- The ring carries a plain 30 mm shaft, tolerance h6 to h9, on balls, and takes part in locking it. Positions are from the ball plane; front is the locking side.
- Balls: nine of 9.525 mm on a 46 mm circle, up to 6.2 kN on one ball (5/9 of the 11.2 kN static rating), 0.03 mm radial clearance in the finished bearing.
- Seals: one rubber lip on each side, 39.5 mm free bore, 7.6 to 8.5 mm out. Each should be stretched by about 0.5 mm.
- Locking collar: its mouth is 10.8 mm to the front. The conical recess is 37.3 mm across at the mouth and 38.7 mm at its floor, 4 mm in, and lies 0.8 mm off the shaft's axis.
- The collar should lock in about a quarter turn, at 15 N m, and stay hooked to the ring.
- Steel must arrive soft enough to turn; the works can't anneal.
- Quantity: 50,000 a year.

The front end has to wedge in an off-centre recess, so it is a cam, also 0.8 mm off centre. At its tip it measures 36.5 mm before the edge is broken, which passes the 37.3 mm mouth. It narrows at 10° toward the root and so hooks behind the recess's edge. Radial play is 1.1 mm, and the cones touch after 2 × asin(1.1/1.6) = 87°. The cam is 4.5 mm long, so its tip reaches the recess floor before the collar meets the ring's shoulder. The thin side of the cam is about 1.7 mm at the root.

The lands are 40 mm across, which stretches the lips by 0.5 mm. Their edges are broken by 0.3 mm because the lips pass over them.

100Cr6 at 61 HRC carries the balls in a groove of 4.95 mm radius. The ring is turned from soft bearing tube, with the cam turned off centre, then hardened. Bore, lands and raceway are ground.

The part in FreeCAD (millimetres):

```python
"""Inner ring. It ends in an off-centre cam that is widest at its tip."""

import math
import FreeCAD as App
import Part
from FreeCAD import Vector

BORE = 30  # ISO 9628, for an h6 to h9 shaft
BALL_D = 9.525
PITCH_D = 46
RACE_R = 4.95  # 0.52 of the ball
RADIAL_PLAY = 0.03  # the housing's grip on the outer ring takes about 0.003 of it
OUTER_W = 18
INNER_L = 23.8  # flush with the outer ring at the back
LAND_D, LAND_BREAK = 40, 0.3  # the lips pass over both edges
CAM_D, CAM_L, CAM_CONE, CAM_OFFSET = 36.5, 4.5, 10, 0.8
BREAK, ROOT_R = 0.5, 0.5  # broken edges and turned roots


def tan(degrees):
    return math.tan(math.radians(degrees))


def circles(shape, diameter):
    return [e for e in shape.Edges if isinstance(e.Curve, Part.Circle) and abs(2 * e.Curve.Radius - diameter) < 0.001]


FACE_Z = OUTER_W / 2
CAM_TIP_Z = INNER_L - FACE_Z
INNER_RACE = (PITCH_D - BALL_D - RADIAL_PLAY / 2) / 2 + RACE_R

root = CAM_D - 2 * CAM_L * tan(CAM_CONE)
land = Part.makeCylinder(LAND_D / 2, INNER_L - CAM_L, Vector(0, 0, -FACE_Z))
cam = Part.makeCone(root / 2, CAM_D / 2, CAM_L, Vector(-CAM_OFFSET, 0, CAM_TIP_Z - CAM_L))
ring = land.fuse(cam).removeSplitter()
ring = ring.makeFillet(ROOT_R, circles(ring, root))
ring = ring.cut(Part.makeCylinder(BORE / 2, INNER_L, Vector(0, 0, -FACE_Z)))
ring = ring.makeChamfer(BREAK, circles(ring, BORE) + circles(ring, CAM_D))
ring = ring.makeChamfer(LAND_BREAK, circles(ring, LAND_D))
ring = ring.cut(Part.makeTorus(INNER_RACE, RACE_R))

result = ring
Part.show(result)
```
